- Job: holds the lower edge of a mesh guard panel above a floor rail in a palletising cell.
- Rail: box section, 120 high. Its outer face is flat up to 6 mm below its top.
- Panel: its frame's inner face stands 4 mm outboard of the rail's outer face. An M6 screw comes through the frame from outside, 46 mm above the rail's top.
- Behind the screw, above the rail, the space is free.
- Load: someone leaning on the panel's edge puts up to 300 N on one lug, square to the panel.
- Hall: damp, hosed daily.
- 240 a year.

The panel stands 4 mm off the rail, so a flat plate of that thickness, welded to the rail's face, fills the gap exactly and needs no fold. Laser-cut stainless 304 suits the wet hall and welds straight to the rail.

The lug is 40 mm wide and 90 high. Thirty millimetres overlap the rail for the weld, and 60 stand above it. The hole is 46 mm above the rail's top, with 14 mm of plate over its centre.

From the end of the rail's flat face to the screw is 52 mm, so 300 N makes 15.6 N m. On 40 x 4 mm that is 146 MPa, below the roughly 210 MPa at which 304 yields. A 3 mm plate would reach 260.

Four millimetres is thin for an M6 thread, so the hole is 9 mm and takes a rivet nut, whose body lies in the free space behind.

The model, in CadQuery:

```python
"""Guard lug. y is the height above the floor, with the rail's top at y = 128; z = 0 is the rail's outer face, and z points outboard."""

import cadquery as cq

RIVET_NUT = {5: (7, 18, 4, 13), 6: (9, 21, 5, 16)}  # closed end: diameter, length, start and end of the thread
FOOT_PLATE = 8
OPENING_WIDTH = 680
PANEL_GAP = 4
PANEL_TUBE = 20
PANEL_WIDTH = OPENING_WIDTH - 2 * PANEL_GAP
BRACKET_SHEET = 4
SPINE_HEIGHT = 120
SPINE_TOP = FOOT_PLATE + SPINE_HEIGHT
LOW_GUARD = (1540, 500)  # the panel's middle: its place along the rail, and its height above the floor

NUT_HOLE = RIVET_NUT[6][0]  # walls of 2 to 4 mm are too thin for a thread, and take rivet nuts


def make_guard_lug():
    level = LOW_GUARD[1] - (PANEL_WIDTH - PANEL_TUBE) / 2
    bottom = SPINE_TOP - 30
    return (
        cq.Workplane("XY", origin=(0, bottom, 0))
        .box(40, level + 14 - bottom, BRACKET_SHEET, centered=(True, False, False))
        .faces(">Z")
        .workplane(origin=(0, level, 0))
        .hole(NUT_HOLE)
    )


result = make_guard_lug()
```
